A fixed 25 mm shaft runs across the rover and carries the suspension. On each side of the body it lies in a half-round seat, and I need the upper half that holds it down. Take the shaft's axis as datum. The lower half is 84 mm long and 17 mm thick along the shaft. Its top face is 0.5 mm below the axis, with M6 threads 33 mm either side of it.

Above, the opening in the side panel ends at 21 mm. Just outboard, a rocking hub passes as low as 25 mm over the screws. If the whole rover lands skidding on one side, the shaft lifts against this piece with about 820 N. It must also keep the shaft from turning or sliding. Two a year.

The cap has to grip, so it must not bottom out: its lower face is 0.5 mm above the axis, which leaves a 1 mm gap to the lower half. I mill it from 6061 to the same 84 x 17 mm, with the half bore cut in the same profile.

The top is at 20 mm, under the panel's edge, and the M6 heads sit in 6 mm deep counterbores, so nothing stands up towards the hub.

That leaves 7.5 mm over the shaft, which limits the tightening. At 1 kN a screw the crown is bent by about 27 N m, or 168 MPa, where 6061 yields near 275. The pair then holds 2 kN against the 820 N lift. That takes only about 1.2 N m on each screw, so threadlocker secures them.

The part in OpenSCAD (millimetres):

```openscad
// Clamp cap.

$fn = 96;

CLEAR_6 = 6.6;  // ISO 273 medium
SHAFT_D = 25;
CLAMP_W = 84;
CLAMP_T = 17;
CLAMP_HIGH = 20;
CLAMP_GAP = 1;
CLAMP_SCREW_X = 33;
SCREW_HEAD_D = 11;
SCREW_HEAD_DEPTH = 6;
eps = 0.01;

module shaft_bore() {
    translate([0, eps, 0])
        rotate([90, 0, 0])
            cylinder(d = SHAFT_D, h = CLAMP_T + 2 * eps);
}

module screw_hole() {
    cylinder(d = CLEAR_6, h = CLAMP_HIGH + eps);
    translate([0, 0, CLAMP_HIGH - SCREW_HEAD_DEPTH])
        cylinder(d = SCREW_HEAD_D, h = SCREW_HEAD_DEPTH + eps);
}

difference() {
    translate([-CLAMP_W / 2, -CLAMP_T, CLAMP_GAP / 2])
        cube([CLAMP_W, CLAMP_T, CLAMP_HIGH - CLAMP_GAP / 2]);
    shaft_bore();
    for (s = [-1, 1])
        translate([s * CLAMP_SCREW_X, -CLAMP_T / 2, 0])
            screw_hole();
}
```
